- Backbone of a centrifuge's lid; must hold if the rotor bursts (3.7 kJ). Datum: centre of the bowl's rim face, shut; x right, y rear, z square to the rim, in mm.
- Hinge: y 129, z −17.3. Two bushes, 10 outside, flanges 1 thick; housing slots x ±85 to ±90.
- Latch hook: 2.66 thick, x −6.8; catches at y −115.3, z −19. Pulls 130 N, 5° off square.
- Switch lever: x 17, y −115.6, pressed to z −23.5.
- Rubber stops: x ±87.5, y 88, z −22, facing down, rising 33° rearward; met at 80° open.
- Seal: radius 99 to 106.5, 5.5 high, squeezed 1.5 on the rim.
- Plastic shell: 4.2 mm screws at (±45, −76), (±86, 15), (±38, 112).
- Window tube: 18.4, at y 4.
- Earth lead, M4: (−27, 120).
- Spills possible; 4,000 a year.

Hinge, hook and shell meet in one piece of steel, so in a burst the lid doesn't depend on plastic. It is laser cut from 2.28 mm galvanised DX51D and folded; the sheet brings its own rust protection.

The disc's radius of 107 mm backs the whole seal. It lies 4 mm above the rim, which squeezes the 5.5 mm seal by 1.5 mm.

Two ears fold down to the hinge. With the bushes' flanges they end at x ±89.7 mm, just inside the slots. They hang 72 mm below the plate, so that their front edges reach the rubber stops, 41 mm from the axle. Relief slots end their bends cleanly.

In front the striker folds by 85°, so it hangs upright and enters the hook straight. Its 42 mm width also reaches the switch. The bar under its 9 mm eye is 4.5 mm high and sees (130 × 9 / 4) / (2.28 × 4.5² / 6) = 38 MPa, well below yield. That covers the hook's pull, not a burst. Whether the ears and this bar hold then stays open until a rotor has been burst at full speed under the shut lid; this must be done before the centrifuge is sold.

The part in FreeCAD (millimetres):

```python
"""Lid plate. The origin is the centre of the disc's underside, 4 mm above the brief's datum; the axes are the same.

The HINGE, RIM, STOP, PIVOT, BRACKET and STRIKER places are in the upright machine, from the rotor's axis and the table.
"""

import FreeCAD as App
import Part
from FreeCAD import Vector
from math import cos, radians, sin, sqrt

X, Z = Vector(1, 0, 0), Vector(0, 0, 1)
SIDES = (1, -1)
HINGE_Y = 130
HINGE_Z = 175
LID_TILT = 5
RIM_Z = 181
LID_FRAME = App.Placement(Vector(0, 0, RIM_Z), App.Rotation(X, LID_TILT))
WINDOW_Y = 4
WINDOW_TUBE = 18.4
SHEET_T = 2.28
LID_OPEN, PLATE_LIFT, PLATE_R, EAR_X = 80, 4, 107, 88.7
STOP = App.Placement(Vector(0, 90, 166.7), App.Rotation(X, 38))
PLATE = LID_FRAME * App.Placement(Vector(0, 0, PLATE_LIFT), App.Rotation())
HINGE = Vector(0, HINGE_Y, HINGE_Z)
LID_BOSSES = [(s * x, y) for s in SIDES for x, y in ((45, -76), (86, 15), (38, 112))]
LID_STUD_AT = (-27, 120)
BUSH_D = 10
PIVOT_Z = 108
BRACKET_X = 10
SOLENOID_AXIS = 16.8
HOOK_X = BRACKET_X - SOLENOID_AXIS
HOOK_H = 44
STRIKER_Y = -114.3
STRIKER_W = 42
STRIKER_Z = 147.5

t = SHEET_T
BEND_AXIS = Vector(0, 0, -t)  # all bends go down, with an inner radius of one thickness


def flange_place(at, turn, angle):
    """The frame of a flange once bent: x along the bend, y away from it."""
    return App.Placement(at, App.Rotation(Z, turn)) * App.Placement(Vector(), App.Rotation(X, angle), BEND_AXIS)


def bent(flange, start, end, at, turn, angle):
    """A flange in its place, with the bend it stands on from start to end."""
    root = Part.Face(Part.makePolygon([
        Vector(start, 0, 0), Vector(start, 0, t), Vector(end, 0, t), Vector(end, 0, 0), Vector(start, 0, 0)]))
    bend = root.revolve(BEND_AXIS, Vector(-1, 0, 0), abs(angle))
    frame = App.Placement(at, App.Rotation(Z, turn))
    return [bend.transformed(frame.toMatrix()),
            flange.transformed(flange_place(at, turn, angle).toMatrix())]


def rounded(sheet):
    """Round the corners of a flat sheet that are clear of the bend."""
    corners = [e for e in sheet.Edges
               if abs(e.CenterOfMass.z - t / 2) < 1e-6 and e.CenterOfMass.y > 1]
    return sheet.makeFillet(1, corners)


ear_x = EAR_X - 2 * t
tongue = (STRIKER_Y + 2 * t + (PLATE_LIFT - t) * sin(radians(LID_TILT))) / cos(radians(LID_TILT))
hinge = PLATE.inverse().multVec(HINGE)
stop = PLATE.inverse() * App.Placement(Vector(), App.Rotation(X, LID_OPEN), HINGE) * STOP
knee, tip = [Vector(p.y, -p.z - t, 0) for p in [stop.multVec(Vector(0, along, 0)) for along in (56, -11)]]
start, end, depth = knee.x, hinge.y + 7, -hinge.z - t

# plate: a disc with a tab for the ears at the back and a tongue at the front
half_w = STRIKER_W / 2
shoulder = sqrt(PLATE_R**2 - ear_x**2)
neck = -sqrt(PLATE_R**2 - half_w**2)
outline = Part.Wire([
    Part.LineSegment(Vector(ear_x, shoulder, 0), Vector(ear_x, end, 0)).toShape(),
    Part.LineSegment(Vector(ear_x, end, 0), Vector(-ear_x, end, 0)).toShape(),
    Part.LineSegment(Vector(-ear_x, end, 0), Vector(-ear_x, shoulder, 0)).toShape(),
    Part.Arc(Vector(-ear_x, shoulder, 0), Vector(-PLATE_R, 0, 0), Vector(-half_w, neck, 0)).toShape(),
    Part.LineSegment(Vector(-half_w, neck, 0), Vector(-half_w, tongue, 0)).toShape(),
    Part.LineSegment(Vector(-half_w, tongue, 0), Vector(half_w, tongue, 0)).toShape(),
    Part.LineSegment(Vector(half_w, tongue, 0), Vector(half_w, neck, 0)).toShape(),
    Part.Arc(Vector(half_w, neck, 0), Vector(PLATE_R, 0, 0), Vector(ear_x, shoulder, 0)).toShape(),
])
plate = Part.Face(outline).extrude(Vector(0, 0, t))

slot = Part.Face(Part.Wire([
    Part.LineSegment(Vector(-2.5, -1.5, 0), Vector(2.5, -1.5, 0)).toShape(),
    Part.Arc(Vector(2.5, -1.5, 0), Vector(4, 0, 0), Vector(2.5, 1.5, 0)).toShape(),
    Part.LineSegment(Vector(2.5, 1.5, 0), Vector(-2.5, 1.5, 0)).toShape(),
    Part.Arc(Vector(-2.5, 1.5, 0), Vector(-4, 0, 0), Vector(-2.5, -1.5, 0)).toShape(),
])).extrude(Vector(0, 0, t))
cuts = [slot.translated(Vector(s * ear_x, start - 1.5, 0)) for s in SIDES]  # bend reliefs
cuts.append(Part.makeCylinder(WINDOW_TUBE / 2 + 0.1, t, Vector(0, WINDOW_Y, 0)))
cuts += [Part.makeCylinder(2.4, t, Vector(x, y, 0)) for x, y in LID_BOSSES]
cuts.append(Part.makeCylinder(2, t, Vector(*LID_STUD_AT, 0)))
plate = plate.cut(cuts)

# its front edge meets the stop pad when the lid is open
ear = Part.Face(Part.makePolygon([
    Vector(start, 0, 0), Vector(end, 0, 0), Vector(hinge.y + 8.5, depth, 0),
    tip + Vector(2.4, 0, 0), tip, knee, Vector(start, 0, 0)])).extrude(Vector(0, 0, t))
ear = rounded(ear).cut(Part.makeCylinder(BUSH_D / 2, t, Vector(hinge.y, depth, 0)))

# where a bend starts, the way its flange runs (0 is +y), how far it rises
down = (Vector(0, tongue, 0), 180, LID_TILT - 90)
reach = (PLATE * flange_place(*down)).inverse().multVec(Vector(0, STRIKER_Y, STRIKER_Z)).y
striker = rounded(Part.makeBox(STRIKER_W, reach, t, Vector(-half_w, 0, 0)))
window_top = reach - (PIVOT_Z + HOOK_H - STRIKER_Z)
striker = striker.cut(rounded(Part.makeBox(9, 10, t, Vector(-HOOK_X - 4.5, window_top - 10, 0))))

flanges = bent(striker, -half_w, half_w, *down)
flanges += bent(ear, start, end, Vector(-ear_x, 0, 0), 90, -90)
flanges += bent(ear.mirror(Vector(0, 0, 0), X), -end, -start, Vector(ear_x, 0, 0), -90, -90)

result = plate.multiFuse(flanges).removeSplitter()
Part.show(result)
```
